A plug closes the rear end of each air cylinder in a small slide table. Depths are measured inward from the body's rear face, on the bore axis.

- Seat: 13 mm across down to 6 mm deep, then a cone of 15 degrees half angle to a 12.6 mm bore.
- A retaining ring's inner face lies at 2.9 mm and takes the outward push.
- A 2.3 mm air drilling enters the bore at 17 mm and must stay open.
- Seal: an O-ring, 10.5 x 1 mm, in the 12.6 mm bore.
- Air at up to 0.7 MPa, proof 1.2 MPa, which pushes the plug out with 150 N.
- The air is dry and filtered. 6,000 are needed a year.

A round plug with one groove is a bar-lathe part. Brass C360 cuts quickly and needs no coating in dry air.

The plug is 12 mm long, so its inner end lies 14.9 mm deep. The edge of the air drilling is at 15.85 mm, which leaves it open by 0.95 mm.

The 12.5 mm spigot carries the O-ring in a 10.9 mm groove. That leaves 0.85 mm for the 1 mm cord, a squeeze of 15 %. The groove is 1.4 mm wide and has 2 mm of land behind it.

The 12.9 mm flange narrows to the spigot in a cone that matches the seat. This stops the plug from sliding in too far. There is 0.3 mm of end play between cone and ring, so the ring always springs into its groove; air pressure then holds the plug against it.

The model, in build123d:

```python
"""Rear cover. z = 0 is its outer face, 2.9 mm inside the body's rear face, and z runs inward."""

import math
from build123d import *

EDGE = 0.3  # broken edges and lead-ins
SLIP = 0.1
MOUTH_D, MOUTH_DEPTH = 13, 6  # cover seats
LEAD_ANGLE = 15  # every step that a seal passes is a cone of this half angle
ENTRY_D = 12.6
RING_Y = 1.9
RING_T = 1
COVER_Y = RING_Y + RING_T
COVER_END_PLAY = 0.3  # between its ring, where the air holds it, and the seat's cone
REAR_FLANGE_D, REAR_SPIGOT_D, REAR_COVER_LEN = MOUTH_D - SLIP, ENTRY_D - SLIP, 12
ORING_STRETCH = 0.4
ORING_GROOVE_W = 1.4
ORING_LAND = 2
REAR_ORING_BORE = 10.5
REAR_GROOVE_D = REAR_ORING_BORE + ORING_STRETCH
REAR_GROOVE_AT = REAR_COVER_LEN - ORING_LAND - ORING_GROOVE_W


def turned(*profile):
    """A solid of revolution about z, through (diameter, z) points."""
    with BuildPart() as solid:
        with BuildSketch(Plane.XZ):
            with BuildLine():
                Polyline(*[(d / 2, z) for d, z in profile], close=True)
            make_face()
        revolve(axis=Axis.Z)
    return solid.part


def cone_length(wide, narrow):
    """The length of a seal's lead-in between two diameters."""
    return (wide - narrow) / 2 / math.tan(math.radians(LEAD_ANGLE))


def cover_cone(flange, spigot):
    """The cone between a cover's flange and spigot, which stops it in the seat, as (diameter, z)."""
    return [(d, MOUTH_DEPTH + cone_length(MOUTH_D, d) - COVER_Y - COVER_END_PLAY) for d in (flange, spigot)]


def cover_outside(flange, spigot, groove, groove_at, spigot_end):
    """The cover's flange, cone, spigot and O-ring groove, as (diameter, z)."""
    return [(flange - 2 * EDGE, 0), (flange, EDGE), *cover_cone(flange, spigot),
            (spigot, groove_at), (groove, groove_at), (groove, groove_at + ORING_GROOVE_W), (spigot, groove_at + ORING_GROOVE_W),
            (spigot, spigot_end - 2 * EDGE), (spigot - 2 * EDGE, spigot_end)]


with BuildPart() as cover:
    add(turned((0, 0), *cover_outside(REAR_FLANGE_D, REAR_SPIGOT_D, REAR_GROOVE_D, REAR_GROOVE_AT, REAR_COVER_LEN), (0, REAR_COVER_LEN)))

result = cover.part
```
